Under a lifting arm's load cell hangs a suction tool, and this part connects them. The cell's underside is 92 mm square, with four M6 threads 14 deep at 60 by 74, centred. Below, two upright hanger plates, 8 thick and 72 wide along the 60 direction, stand with their inner faces 30 apart, evenly about the centre. Tool and load pull with 850 N, of which a 75 kg load may hang 72 off centre in any direction. The screws must be reachable with a hex key from below, and nothing may stand out past the cell. Quantity: 40 a year, used indoors.

The plate carries a modest load, and its layout follows from the screws. The off-centre load adds 53 N m, or 37.5 N m each way on the diagonal, so the worst screw pulls with 850 / 4 + 37.5 / (4 × 0.03) + 37.5 / (4 × 0.037) = 780 N, 14 mm outside the hanger's face. In 8 mm plate that bends a 28 mm strip with about 37 MPa.

It is laser-cut from S235, and the hangers of equal thickness are welded under it. At 84 × 92 mm it stays within the cell's outline and leaves 12 and 9 mm from hole centre to edge.

The holes are 6.6 mm. A 10 mm screw head ends 9 mm from the hanger, which leaves about 3 mm beside the weld's fillet. Corners are rounded to 6 mm.

The model, in FreeCAD:

```python
"""Tool top plate."""

import FreeCAD as App
import Part
from FreeCAD import Vector

CLEAR = {3: 3.4, 4: 4.5, 5: 5.5, 6: 6.6, 8: 9, 10: 11, 12: 13.5, 16: 17.5}
HANGER_TOP, HANGER_SCREWS, TOOL_PLATE_T = (84, 92), (60, 74), 8  # the screws' heads stand 3 clear of the hangers' fillets


def corners(w, h):
    return [(x, y) for x in (-w / 2, w / 2) for y in (-h / 2, h / 2)]


def make_tool_top_plate():
    w, h = HANGER_TOP
    piece = Part.makeBox(w, h, TOOL_PLATE_T, Vector(-w / 2, -h / 2, 0))
    upright = [e for e in piece.Edges if abs(e.Length - TOOL_PLATE_T) < 1e-6]
    piece = piece.makeFillet(6, upright)
    holes = [Part.makeCylinder(CLEAR[6] / 2, TOOL_PLATE_T + 2, Vector(x, y, -1)) for x, y in corners(*HANGER_SCREWS)]
    return piece.cut(holes)


result = make_tool_top_plate()
Part.show(result)
```
